When a rover's solar panel is folded flat, a gap stays open between it and the lamp at each end of the vehicle. This guard frames the gap and holds hook tape, in pieces of 18 × 11 mm, for a blanket. It is fixed against the outside of a flange that stands 98 mm off the panel's back, at M4 threads 100 mm either side of the guard's centre line, 28 and 70 mm off the back. With the panel folded, the guard hangs about 28 mm ahead of the lamp. The mirror is 152 mm wide, centred 25 mm to one side, and its top edge lies 270 mm from the panel's back; its light must stay free. With the panel upright, someone may knock the guard's tip with 50 N. Four a year.

Everything lies in one plane, so a flat sheet will do, cut by laser and drilled, with no bend. I use 5 mm 5052-H32.

The guard is 234 mm wide, enough to span the mirror with its 25 mm offset. It reaches 268 mm from the panel's back and so stops 2 mm short of the mirror's edge. Its end is an arc of 131 mm radius.

Inside, it is a frame. Rails 18 mm wide and a 16 mm middle bar carry the tape, and the rest is cut out. The side strips are 35 mm wide where the four screws hold them.

A knock toward the flange bends it most where it leaves the flange, 98 mm off the back: 50 N × 170 mm over 86 mm of remaining width gives about 24 MPa. A knock the other way is worse, as only the screws hold it then. At the outer pair, 70 mm off the back, the two side strips less their holes leave 61 mm: 50 N × 198 mm gives about 39 MPa, against a yield of about 190.

The part in build123d (millimetres):

```python
"""Lamp guard. Comes down ahead of the lamp when the panel is folded."""

from collections import namedtuple
from build123d import *

LADDER_T = 5
DOWN = (Align.CENTER, Align.CENTER, Align.MAX)
HERE = Location()
OVER = Rot(0, 180, 0)
BOTH = (1, -1)
Screws = namedtuple("Screws", "size length places")
CLEARANCE = {3: 3.4, 4: 4.5, 5: 5.5, 6: 6.6, 8: 9, 10: 11}


def up(points, z):
    """Screws driven from below."""
    return [Pos(x, y, z) * OVER for x, y in points]


def grid(xs, ys):
    return [(x, y) for x in xs for y in ys]


def pm(*values):
    return [s * v for v in values for s in BOTH]


GUARD_SCREWS = Screws(4, 10, up(grid(pm(100), (28, 70)), 0))


def outline(*corners, radius=0):
    """A face through corners (x, y) or (x, y, own radius)."""
    with BuildSketch(mode=Mode.PRIVATE) as face:
        points = [c[:2] for c in corners]
        turning = sum(a[0] * b[1] - a[1] * b[0] for a, b in zip(points, points[1:] + points[:1]))
        Polygon(*(points if turning > 0 else points[::-1]), align=None)
        for c in corners:
            if r := c[2] if len(c) > 2 else radius:
                fillet(face.vertices().sort_by_distance((*c[:2], 0))[0], r)
    return face.sketch


def window(x0, x1, y0, y1, radius=6):
    return outline((x0, y0), (x1, y0), (x1, y1), (x0, y1), radius=radius)


def seen_from(frame, screws):
    return [frame.inverse() * place for place in screws.places]


def drill(screws, frame=HERE):
    """Clearance holes, in the piece that stands in frame."""
    with Locations(*seen_from(frame, screws)):
        Cylinder(CLEARANCE[screws.size] / 2, screws.length + 2, align=DOWN, mode=Mode.SUBTRACT)


half, bar, crown, bow, rail = 117, 196, 268, 131, 18
with BuildPart() as guard:
    with BuildSketch():
        with Locations((0, crown - bow)):
            Circle(bow)
        add(window(-half, half, bar, crown, 0), mode=Mode.INTERSECT)
        add(window(-half, half, 0, bar, 0))
        with BuildSketch(mode=Mode.SUBTRACT):
            with Locations((0, crown - bow)):
                Circle(bow - rail)
            add(window(-half, half, bar, crown, 0), mode=Mode.INTERSECT)
            Rectangle(16, 2 * crown, mode=Mode.SUBTRACT)
        add([window(*sorted((8 * s, 82 * s)), rail, bar - rail, 4) for s in BOTH], mode=Mode.SUBTRACT)
    extrude(amount=LADDER_T)
    drill(GUARD_SCREWS)

result = guard.part
```
